This is the lower half of a hollow paddle that floats upright on a pool robot and is laid back by drag. The upper half includes the shaft and sets the seam outline, which comes with it.

Datum is the shaft's axis, in the seam plane, on the robot's mid-line. The blade runs 113.5 mm from the shaft and, at its head, from 75 mm on one side of the mid-line to 16 mm on the other. The shaft's hub is 15 mm across. Three bosses of the upper half, 5.9 mm across and cored for 2.9 mm screws, end 2 mm below the seam. They lie 38, 84 and 83 mm out, and 66.3, 48 and 8 mm to the wide side. A 3 mm foam sheet round the outer two must be supported 1 mm below the seam.

The paddle has to flood without trapping air, as only the foam should lift it: about 4.5 mN m. It lives in sun and chlorine; 50,000 a year.

The shell carries almost no load, so it should be thin and light. ASA stands the sun, and injection moulding gives the curved surface. The wall is 1.8 mm. The half is 6.6 mm deep where it starts near the shaft and grows to 9.3 mm at 93 mm out, beyond which it rounds off to the tip.

Three bosses about 9 mm across rise to 1 mm below the seam. The outer two carry the foam. A 6.2 mm recess in each takes the end of the upper half's boss and lines up the halves. Below it, 2 mm of material is clamped by the screw, whose head sinks into a bore of at least 6 mm.

Two notches at the tip, 4.4 mm wide and 1.8 mm deep, open the seam. The tip is uppermost when the paddle stands, so air leaves there as water comes in below, through a notch from the seam, 4 mm wide and 4 mm deep, in the middle of the 2.2 mm wall at the shaft end. Without it, only chance leaks at the seam would let water in: the notches at the tip lie at one height and are too small for air and water to pass each other. Just 5 cm³ of air held 90 mm out lifts with 4.4 mN m, as much as the foam. The shell starts 7.8 mm from the axis, and so clears the hub. The hub's round curves away below the seam, and leaves the water a gap of 1.4 mm at the notch's floor.

The model, in CadQuery:

```python
"""Lower paddle shell."""

from math import hypot, radians, tan
import cadquery as cq

DRAFT = 1
CLEAR = {2.5: 2.8, 2.9: 3.2, 3.5: 3.9, 4.2: 4.6}
PADDLE_WALL = 1.8
HUB_D = 15
BLADE = [  # edge x, y and the point of the ridge that it rises to
    (-2, -59.5, -2, -65.8), (-20, -59.1, -20, -66), (-37, -58.5, -38, -66.3), (-44.5, -56.5, -52, -65), (-50, -50, -66, -58), (-53, -38, -76, -42), (-55, -22, -79, -26),
    (-57, -8, -80, -15), (-60.5, 3.5, -80.5, -9.5), (-67, 10.5, -81.5, -7), (-78, 14.5, -83, -5.5), (-92, 16, -85.5, -5), (-102, 14.5, -87, -5.5), (-107, 8, -87.5, -8),
    (-111.5, -6, -87.5, -14), (-113.5, -25, -86.5, -28), (-113, -44, -85, -43), (-109.5, -59, -84, -52), (-103, -68, -82, -55.5), (-93, -73, -79, -58),
    (-77, -75, -70, -61), (-55, -75, -55, -65), (-36, -74, -38, -66.3), (-20, -73, -20, -66), (-2, -72.1, -2, -65.8)]
BLADE_HALF = (6.3, 9.5)  # half thickness at the hub and 100 mm out
PADDLE_SCREWS, PADDLE_BOSS_D, PADDLE_SEAT_Z, PADDLE_JOINT_Z = [(-38, -66.3), (-84, -48), (-83, -8)], 6.2, -4, -2
FLOAT_Z = -1
DRAINS_Y = (-22, -38)


def lean(height, draft=DRAFT):
    return abs(height) * tan(radians(draft))


def pegs(spots, d, z0, z1):
    """Round bosses or cored holes: d across at z0, narrowing up to z1."""
    cone = cq.Solid.makeCone(d / 2, d / 2 - lean(z1 - z0), z1 - z0)
    return cq.Workplane("XY", origin=(0, 0, z0)).pushPoints(spots).eachpoint(lambda loc: cone.moved(loc))


def holes(spots, d, z0, z1):
    return cq.Workplane("XY", origin=(0, 0, z0)).pushPoints(spots).circle(d / 2).extrude(z1 - z0)


def blade_contour(fullness, wall=0, root=None):
    """The blade's edge, a wall further in, drawn toward the ridge."""
    points = []
    for k, (x, y, ridge_x, ridge_y) in enumerate(BLADE):
        before, after = BLADE[max(k - 1, 0)], BLADE[min(k + 1, len(BLADE) - 1)]
        inward = cq.Vector(before[1] - after[1], after[0] - before[0]).normalized() * wall
        x, y = ridge_x + (x + inward.x - ridge_x) * fullness, ridge_y + (y + inward.y - ridge_y) * fullness
        points.append((root if root and k in (0, len(BLADE) - 1) else x, y))
    return points


def blade(side, wall=0, root=None):
    """Half of the blade, or with wall the room inside it, which ends at x = root."""
    steps = [0]
    for a, b in zip(BLADE, BLADE[1:]):
        steps.append(steps[-1] + hypot(b[0] - a[0], b[1] - a[1]))
    sections = []
    for fullness, rise in ((1, 0), (0.975, 0.27), (0.91, 0.52), (0.79, 0.73), (0.63, 0.87), (0.45, 0.955), (0.25, 1)):
        points = []
        for x, y in blade_contour(fullness, wall, root):
            height = side * rise * (BLADE_HALF[0] - wall - (BLADE_HALF[1] - BLADE_HALF[0]) * x / 100)
            points.append(cq.Vector(x, y, height))
        edge = cq.Edge.makeSpline(points, parameters=steps)
        sections.append(cq.Wire.assembleEdges([edge, cq.Edge.makeLine(points[-1], points[0])]))
    return cq.Workplane(obj=cq.Solid.makeLoft(sections))


def drains():
    """Notches in the seam at the tip of the blade."""
    return (
        cq.Workplane("XY", origin=(-112.5, 0, 0.5))
        .pushPoints([(0, y) for y in DRAINS_Y])
        .rect(11, 4.4)
        .extrude(-2.3, taper=DRAFT)
    )


def inlet():
    """A notch in the middle of the wall at the shaft end: water comes in here and drives the air out at the tip."""
    return cq.Workplane("XY", origin=(-9, BLADE[0][3], 0.5)).rect(4, 4).extrude(-4.5, taper=DRAFT)


def hub_end():
    """Everything on the hub's side of the blade's leaning end face."""
    x = -HUB_D / 2 - 0.3
    return (
        cq.Workplane("XZ")
        .polyline([(x + lean(1, 2), 1), (x - lean(20, 2), -20), (10, -20), (10, 1)])
        .close()
        .extrude(100)
    )


def make_lower_paddle_shell():
    bosses = blade(-1, PADDLE_WALL / 2, -HUB_D).intersect(pegs(PADDLE_SCREWS, 9.4, -11, FLOAT_Z))
    return (
        blade(-1)
        .cut(blade(-1, PADDLE_WALL, -HUB_D / 2 - 2.5))
        .union(bosses)
        .cut(hub_end())
        .cut(pegs(PADDLE_SCREWS, 6.3, -12, PADDLE_SEAT_Z))
        .cut(holes(PADDLE_SCREWS, CLEAR[2.9], PADDLE_SEAT_Z, 0))
        .cut(holes(PADDLE_SCREWS, PADDLE_BOSS_D, PADDLE_JOINT_Z, 1))
        .cut(inlet())
        .cut(drains())
    )


result = make_lower_paddle_shell()
```
